- Joins the end of a welded tube frame, which turns, to its drive's faceplate.
- Datum: the turning axis at the frame's end face. The end tube there is 120 high, centred on the axis, and runs right across.
- The faceplate is 230 across. A 4 mm insulating disc lies between, with a 134 mm pilot that stands 5 into this part.
- Four M12 bolts at (±50, ±86.6), in insulating bushes of 16 mm.
- Two 16 mm dowels at (0, ±92), in insulating bushes of 24 mm.
- All bushes have 30 mm flanges on the frame's side, and everything is fitted from there.
- Peak torque 1,500 N m, taken by the dowels.
- Must run true with a bearing at the frame's far end.
- Yearly need: 120.

The bolts and dowels must be reached past a 120 high tube, so the pad stands 115 above and below the axis. The bolts' 30 mm flanges then clear the tube by 11.6 mm.

It is S235 plate, laser-cut as a 230 disc trimmed to 148 wide. That width leaves 7 mm of metal each side of the 134 pilot. The plate starts thicker and is milled to 18 after welding, when the pilot is bored too, because weld heat would tilt a finished face. The pilot is 6 deep, so the 5 mm spigot never bottoms.

Each dowel takes 1,500 / 0.184 = 8.2 kN. Its hole is reamed to 24 and keeps 11 mm of plate to the rim. The bolt holes are drilled 16.5, loose on their bushes, so that the pilot and the dowels locate the frame, and the dowels take the torque.

CAD program (build123d, mm):

```python
"""Head pad."""

import math
from collections import namedtuple
from build123d import *

PITCH = {3: 0.5, 4: 0.7, 5: 0.8, 6: 1, 8: 1.25, 10: 1.5, 12: 1.75, 16: 2, 20: 1.5, 22: 1.5, 24: 3}  # coarse threads, but fine ones for M20 and M22
TAP_DRILL = {3: 2.5, 4: 3.3, 5: 4.2, 6: 5, 8: 6.8, 10: 8.5, 12: 10.2, 16: 14, 20: 18.5, 22: 20.5, 24: 21}
LEAD = 0.5  # lead-in chamfer on seats and spigots
DRILL_POINT = 140
MIDDLE = [(0, 0)]


def ring(d, count, first=0):
    """Points on a bolt circle."""
    return [(d / 2 * math.cos(a), d / 2 * math.sin(a)) for k in range(count) for a in [math.radians(first + 360 * k / count)]]


def corners(w, h, x=0, y=0):
    return [(x + i * w / 2, y + j * h / 2) for i, j in ((-1, -1), (1, -1), (1, 1), (-1, 1))]


def top(z, x=0, y=0):
    return Plane((x, y, z), (1, 0, 0), (0, 0, 1))


Cut = namedtuple("Cut", "kind on at size depth above core lead", defaults=(0, 0, 0))


def seat(on, d, depth, at=MIDDLE, core=0):
    return Cut("seat", on, at, d, depth, 0, core, LEAD)


def drilled(on, at, d, depth):
    return Cut("drill", on, at, d, depth)


def reamed(on, at, d, depth):
    return Cut("ream", on, at, d, depth, lead=0.3)


def drill_depth(cut):
    return cut.depth + 2 * PITCH[cut.size]


def spun(points):
    """A body of revolution about Z from (radius, z) corners."""
    return Solid.revolve(Face(Wire.make_polygon([(r, 0, z) for r, z in points])), 360, Axis.Z)


def cutter(cut):
    if isinstance(cut.size, tuple):
        with BuildSketch(top(-cut.depth)) as outline:
            RectangleRounded(*cut.size)
        return Solid.extrude(outline.sketch.face(), (0, 0, cut.depth + cut.above))
    r = cut.size / 2
    if cut.kind == "tap":
        core, floor = TAP_DRILL[cut.size] / 2, -drill_depth(cut)
        return spun([(0, 0), (r, 0), (r, -cut.depth), (core, -cut.depth), (core, floor), (0, floor - core / math.tan(math.radians(DRILL_POINT / 2)))])
    mouth = [(r + cut.lead, 0), (r, -cut.lead)] if cut.lead else [(r, cut.above)]
    return spun([(0, cut.above), *mouth, (r, -cut.depth), (0, -cut.depth)])


def machine(cuts):
    """Takes these features out of the part that is being built."""
    for cut in cuts:
        tool = cutter(cut)
        with Locations(*[cut.on.location * Pos(x, y) for x, y in cut.at]):
            add(tool, mode=Mode.SUBTRACT)


def outline(points, holes=()):
    """A flat outline from (x, y) or (x, y, corner radius); holes are (diameter or (length, width, radius), points)."""
    with BuildSketch(mode=Mode.PRIVATE) as flat:
        Polygon(*[p[:2] for p in points], align=None)
        for x, y, r in (p for p in points if len(p) == 3):
            fillet(flat.vertices().sort_by_distance((x, y, 0))[0], r)
        for size, at in holes:
            with Locations(*at):
                RectangleRounded(*size, mode=Mode.SUBTRACT) if isinstance(size, tuple) else Circle(size / 2, mode=Mode.SUBTRACT)
    face = flat.sketch.face()
    return face if face.normal_at().Z > 0 else -face


def panel(w, h, r=0, holes=(), x=0, y=0):
    return outline([(*p, r) if r else p for p in corners(w, h, x, y)], holes)


def disc(d, x=0, y=0):
    return Face(Wire.make_circle(d / 2, top(0, x, y)))


Servo = namedtuple("Servo", "side corner flange spigot pcd screw stator brake encoder shaft shaft_length")
SERVO_110 = Servo(110, 146, 12, 95, 130, 8, 120, 160, 190, 19, 40)
Cycloid = namedtuple("Cycloid", "od nose output spigot flange_from flange_to end seat motor_face cup pcd screw out_pcd out_screw out_count servo")
BIG = Cycloid(190, 160, 140, 140, 24, 44, 62, 54, 98, 156, 175, 8, 110, 12, 8, SERVO_110)
HEAD_PAD_T = 18
FACEPLATE_D = 230
HEAD_PILOT = BIG.out_pcd + 24
HEAD_BOLTS = [p for p in ring(200, 6) if abs(p[1]) > 1]  # each is drawn to 20 kN: 41 MPa under its bush's flange
HEAD_DOWELS = ring(184, 2, 90)
DOWEL_BUSH_D = 24
HEAD_PAD_W = 148
HEAD_PAD_FLAT = (disc(FACEPLATE_D) & panel(HEAD_PAD_W, 2 * FACEPLATE_D)).face()
HEAD_PAD_CUTS = [seat(top(HEAD_PAD_T), HEAD_PILOT, 6), drilled(top(HEAD_PAD_T), HEAD_BOLTS, 16.5, HEAD_PAD_T), reamed(top(HEAD_PAD_T), HEAD_DOWELS, DOWEL_BUSH_D, HEAD_PAD_T)]
flat = HEAD_PAD_FLAT
t = HEAD_PAD_T
cuts = HEAD_PAD_CUTS

with BuildPart() as piece:
    extrude(flat, t, dir=(0, 0, 1))
    machine(cuts)

result = piece.part
```
